We're after the back of a deep drawer, 5,000 a year. It joins the two sides, which are 8 mm thick, 219.5 mm high and 335 mm apart inside. Heights count from the sides' lower edge.

The drawer's floor is a 4 mm sheet whose upper face is at 12 mm. It slides in under the back and is then fastened to it. Air must escape over the back when the drawer is pushed shut.

On the back's inner face, at mid-width, sits a turning catch 6 mm thick that stops the open drawer. It pivots at 196.5 mm and, when upright, reaches up to 230.5 mm. There a rail pushes it rearward with up to 100 N. The catch's screw is 4 mm thick and needs about 10 mm of wood.

Levering by the catch decides the thickness. The catch tips over the back's eased upper edge, 17 mm above its screw, while the push acts up to 17 mm higher. So the screw is pulled with about 100 N. A 15 mm pine board gives it a 10 mm deep pilot of 2.5 mm and keeps 5 mm of wood behind.

The board is 343 mm long, so that it enters each 8 mm side by 4 mm. Its height is 202.5 mm: it stands on the floor sheet at 12 mm and ends 5 mm below the sides' upper edge, which lets the air out.

Three 1 mm pilots in the lower edge, at the middle and 140 mm each way, take the nails that hold the floor. The board is glued up from narrower ones, sawn as a plain rectangle and drilled.

The part in FreeCAD (millimetres):

```python
"""Tall back. Its lower edge lies on z = 0, which is 12 mm above the sides' lower edge; its inner face looks toward -y."""

import FreeCAD as App
import Part
from FreeCAD import Vector

WIDTH = 390
POST_W = 18
RAIL_H = 18
RAIL_R = 1
LEVELS = (55, 297, 432, 567)  # undersides of the rails
OPENING = WIDTH - 2 * POST_W
PAN_PILOT = 2.5
NAIL_PILOT = 1
TACK_PILOT = 9
TACKS = (-140, 0, 140)
SIDE_GAP, DEEP_GAP = 1.5, 4.5  # the deep drawer has more room to swell
WALL = 8
BACK_T = 15
PLY_T = 4
GROOVE_DEPTH = 4
GROOVE_Z = 8
BACK_DROP = 5
DRAWER_W = OPENING - 2 * SIDE_GAP
DEEP_H = LEVELS[1] - LEVELS[0] - RAIL_H - DEEP_GAP
BACK_Z = GROOVE_Z + PLY_T
BACK_W = DRAWER_W - 2 * (WALL - GROOVE_DEPTH)
BUTTON_DROP = 18
BUTTON_PILOT = 10


def strip(length, width, height, radius=RAIL_R):
    """Planed stock along x with eased edges, centred on the origin."""
    box = Part.makeBox(length, width, height, Vector(-length / 2, -width / 2, -height / 2))
    edges = [e for e in box.Edges if abs(e.tangentAt(e.FirstParameter).x) > 0.9]
    return box.makeFillet(radius, edges)


height = DEEP_H

board = height - BACK_Z - BACK_DROP
tacks = [Part.makeCylinder(NAIL_PILOT / 2, TACK_PILOT, Vector(x, 0, 0)) for x in TACKS]
button = Part.makeCylinder(
    PAN_PILOT / 2,
    BUTTON_PILOT,
    Vector(0, -BACK_T / 2, board - BUTTON_DROP),
    Vector(0, 1, 0),
)
piece = strip(BACK_W, BACK_T, board).translated(Vector(0, 0, board / 2)).cut(tacks + [button])

result = piece
Part.show(result)
```
